- Each foot of a two-legged toy has two of these, set across it. They stop it from falling over sideways, yet make it waddle.
- Datum: the leg's outer face and the sole; x outwards.
- Leg: a plate 2.5 mm thick, with a slot 2.7 mm wide and 5 mm high, open at the sole, and above it a mortise 2.7 mm wide, from 8.05 to 15.95 mm.
- The robot's centre line is at x = -30.5. The other foot mirrors this one about it.
- As a foot rises by 12 mm, the robot must tip from the standing foot's inner tips on to the raised foot's outer tips, by 10 to 13 degrees.
- Room: outwards to x = 39.5.
- Load: the whole robot on one tip, 2.5 N.
- A child fits it without glue; it must not pull out.
- Quantity: 80,000 a year.

The waddle sets the length. The inner tip must stay short of the centre line, or the robot would stand still on one foot. I end it at x = -28, 2.5 mm short, and the outer tip at 27. From one to the other is 60 mm, and atan(12/60) gives 11.3 degrees.

It is laser-cut 2.5 mm plywood standing on edge, where it is stiff. The inner arm is 5 mm high to pass the leg's slot. With 2.5 N at its tip it sees 2.5 x 25.5 / (2.5 x 5² / 6) = 6 MPa. The outer arm has no slot to pass and is 8.3 mm high.

A block 18.5 mm high bears on the leg's outer face. The tenon, 8 mm high and so 0.1 mm over the mortise, is pressed through it and stands out 5.4 mm behind. A small screw in its 1.76 mm hole locks it, with the rim of the head against the leg's inner face.

CAD program (OpenSCAD, mm):

```openscad
// Crossbar.

$fn = 96;

PLY = 2.5;
SCREW_HEAD_D = 4.2;
PILOT = 1.76;
BAR_OUT = 27;  // the crossbar's arms, from the leg's outer face
BAR_IN = 28;
BAR_OUT_H = 8.3;
BAR_IN_H = 5;
BAR_BLOCK_W = 8;
BAR_BLOCK_H = 18.5;
BAR_TENON = [8, 16];
BAR_TENON_OUT = 5.4;
LOCK_AT = [-PLY - SCREW_HEAD_D / 2, (BAR_TENON[0] + BAR_TENON[1]) / 2];  // the screw's head bears on the leg's inner face

eps = 0.01;

function unit(v) = v / norm(v);

// The arc that rounds the square corner p, between its neighbours a and b.
function rounded(a, p, b, radius) =
    let (u = unit(a - p), w = unit(b - p), steps = $fn / 4)
    [for (i = [0 : steps])
        let (t = 90 * i / steps)
        p + radius * (u * (1 - sin(t)) + w * (1 - cos(t)))];

// A closed outline through [u, v], or [u, v, radius] where the square corner is rounded.
module outline(corners) {
    n = len(corners);
    pts = [for (c = corners) [c[0], c[1]]];
    polygon([for (i = [0 : n - 1])
        each len(corners[i]) == 3
            ? rounded(pts[(i + n - 1) % n], pts[i], pts[(i + 1) % n], corners[i][2])
            : [pts[i]]]);
}

low = BAR_TENON[0];
high = BAR_TENON[1];
tip = -PLY - BAR_TENON_OUT;

difference() {
    linear_extrude(height = PLY, center = true)
        outline([
            [-BAR_IN, 0, 1],
            [BAR_OUT, 0, 1.5],
            [BAR_OUT, BAR_OUT_H, 2],
            [BAR_BLOCK_W + 2, BAR_OUT_H],
            [BAR_BLOCK_W, BAR_OUT_H + 3],
            [BAR_BLOCK_W, BAR_BLOCK_H, 2],
            [0, BAR_BLOCK_H],
            [0, high],
            [tip, high, 2],
            [tip, low, 2],
            [0, low],
            [0, BAR_IN_H],
            [-BAR_IN, BAR_IN_H, 2]
        ]);
    translate(LOCK_AT)
        cylinder(d = PILOT, h = PLY + 2 * eps, center = true);
}
```
